Carries the type, pressure limits and port symbols of a hydraulic valve, readable while it is bolted in a stack.
- Fixing: four grooved pins, 2 mm in diameter, 5 mm long, heads 3.7 mm. They stand at ±31 mm along and ±14 mm up from the pattern's centre, which is the datum.
- Flat side face: from -79 to +43 mm along, ±24.5 mm up. A plugged drilling at (-59 to -65, -8) must stay visible.
- The pin holes in the face are 5 mm deep, so the plate should cost the pins little grip.
- Oil and coolant mist, -20 to 70 °C.
- 2,000 plates a year.

Besides carrying its marking, the plate only has to stay flat, resist coolant and leave the pins their grip. Sheet of 5052-H32, 0.5 mm thick, does that: 4.5 mm of each 5 mm pin stays in the face.

Its outline is 69 x 36 mm, centred on the pins. That leaves 2.3 mm of metal between hole and edge lengthwise and 2.8 mm in height, and it ends well clear of the plugged drilling. The holes are 2.4 mm, which gives the 2 mm pins 0.4 mm of play for errors in the drilled pattern, while the 3.7 mm heads still cover them.

The corners have a 1 mm radius so that they don't catch gloves or rags. The blank is laser cut and deburred; at 2,000 a year that avoids a punching tool.

A blank plate would show neither the type nor the pressure limits nor the port symbols, and so wouldn't do its job. Before it is fitted, these are etched 0.1 mm deep into its outer face, which leaves 0.4 mm of metal underneath, and filled flush with black epoxy paint, which resists oil and coolant. The artwork has four centred lines in Arial:
- REDUCING VALVE NG10
- P OUT 10-250 bar
- P IN MAX 345 bar
- A B T THROUGH

The outlet stands above the inlet, as in the valve. Capitals are 3.5 mm high, so that the small letters of "bar" still reach 2.5 mm. With 2 mm between the lines the marking takes about 57 x 20 mm, and stays 2.1 mm clear of the pin heads in height.

The part in CadQuery (millimetres):

```python
"""Nameplate."""

import cadquery as cq

PLATE_L = 69
PLATE_W = 36
PLATE_T = 0.5
PLATE_R = 1
STUD_X = 62
STUD_Z = 28
PLATE_HOLE = 2.4
PLATE_HOLES = [(x * STUD_X / 2, y * STUD_Z / 2) for x, y in ((-1, -1), (1, -1), (1, 1), (-1, 1))]

# The marking is etched into the face at PLATE_T from its artwork; filled flush, it leaves this shape as it is
plate = (
    cq.Workplane("XY")
    .rect(PLATE_L, PLATE_W)
    .extrude(PLATE_T)
    .edges("|Z")
    .fillet(PLATE_R)
    .cut(cq.Workplane("XY").pushPoints(PLATE_HOLES).circle(PLATE_HOLE / 2).extrude(PLATE_T))
)

result = plate
```
